On each side of a 545 kg tracked carrier, one beam holds the four bottom rollers inside the rubber track. Lengths run forward from midway between the chassis's cross beams, heights from the ground. The roller axles, 20 mm thick, lie at -265, -95, 75 and 245, at height 94; each roller is 120 mm across and its clamped stack is 95.5 mm long. Steel plates are welded to both sides in front and the inner side behind, 304 to 380 mm out, between heights 84 and 159. The cross beams, at -360 and 360, hold the inner plates only; 6 mm bulkheads, welded inside the beam at -360 and 313, bring the outer side's load across to them. A top roller's 104 mm wide saddle stands on it at -105. In front, an idler 236 mm across and 22 mm wide, at height 158, draws back from 500 to 440. The track's guide horns reach height 52 below, and its top run comes down to 258. One roller may carry 2.7 kN. Mud packs in and must be hosed out. 400 a year.

The rollers need support at both axle ends and a roof against falling mud, so I make a channel, open downward, from 4 mm S235: laser-cut flat with all its openings, then folded twice. It is 104 mm wide outside and 96 inside, which gives the 95.5 mm stack half a millimetre for assembly; the axle's nut then draws the legs in.

The legs are 88 mm high. That would leave only 3.75 mm of steel under each 20.5 mm axle hole, so a round lobe at each axle brings it to 11.75. With 2.7 kN on one middle roller, the bending moment of 0.46 kN m gives about 40 MPa at the hole.

Three slots of 104 x 56 mm in the roof, between the rollers, let the hose in. The drawn-back idler reaches 58 mm into the beam, so the roof has a notch 64 mm deep and 36 wide at the front. The length of 760 mm covers the side plates' laps.

CAD program (build123d, mm):

```python
"""Track beam. A channel for the bottom rollers, drawn on its back: z points down from the roof's upper face, which lies 168 above the ground. The idler draws back into the notch, and mud is hosed out through the slots."""

from build123d import *

PITCH = 68
LINKS = 42
TEETH = 12
RUN_R = 118
TREAD_R = 152
SPROCKET_X = -520
SPAN = (LINKS - TEETH) * PITCH / 2
TRACK_X = SPROCKET_X + SPAN / 2
BEAM_L, BEAM_W, BEAM_H, BEAM_T, BEAM_BEND, BEAM_TOP = 760, 104, 88, 4, 4, 168
BEAM_NOTCH_W, BEAM_NOTCH_L, BEAM_LOBE_D, CLEAN_OUT = 36, 64, 44, (104, 56)
ROLLER_D = 120
ROLLER_PITCH = 170
ROLLER_XS = [TRACK_X + ROLLER_PITCH * (k - 1.5) for k in range(4)]
ROLLER_Z = TREAD_R - RUN_R + ROLLER_D / 2
CLEAN_OUT_XS = [x + ROLLER_PITCH / 2 for x in ROLLER_XS[:-1]]
AXLE_HOLE = 20.5


def channel_section(width, height, thickness, radius):
    """A U that stands on z = 0, to be drawn out along x."""
    with BuildSketch(Plane.YZ) as section:
        Rectangle(width, height, align=(Align.CENTER, Align.MIN))
        fillet(section.vertices().group_by(Axis.Y)[0], radius + thickness)
        with Locations((0, thickness)):
            RectangleRounded(width - 2 * thickness, 2 * height, radius, align=(Align.CENTER, Align.MIN), mode=Mode.SUBTRACT)
    return section.sketch


axles = [(x, BEAM_TOP - ROLLER_Z) for x in ROLLER_XS]
with BuildPart() as beam:
    extrude(channel_section(BEAM_W, BEAM_H, BEAM_T, BEAM_BEND), BEAM_L / 2, both=True)
    for leg in (-BEAM_W / 2, BEAM_W / 2 - BEAM_T):
        with BuildSketch(Plane.XZ.offset(leg)):
            with Locations(*axles):
                Circle(BEAM_LOBE_D / 2)
        extrude(amount=BEAM_T)
    with BuildSketch():
        with Locations((BEAM_L / 2, 0)):
            SlotOverall(2 * BEAM_NOTCH_L, BEAM_NOTCH_W)
        with Locations(*[(x, 0) for x in CLEAN_OUT_XS]):
            SlotOverall(*CLEAN_OUT)
    extrude(amount=BEAM_T, mode=Mode.SUBTRACT)
    with BuildSketch(Plane.XZ):
        with Locations(*axles):
            Circle(AXLE_HOLE / 2)
    extrude(amount=BEAM_W, both=True, mode=Mode.SUBTRACT)

result = beam.part
```
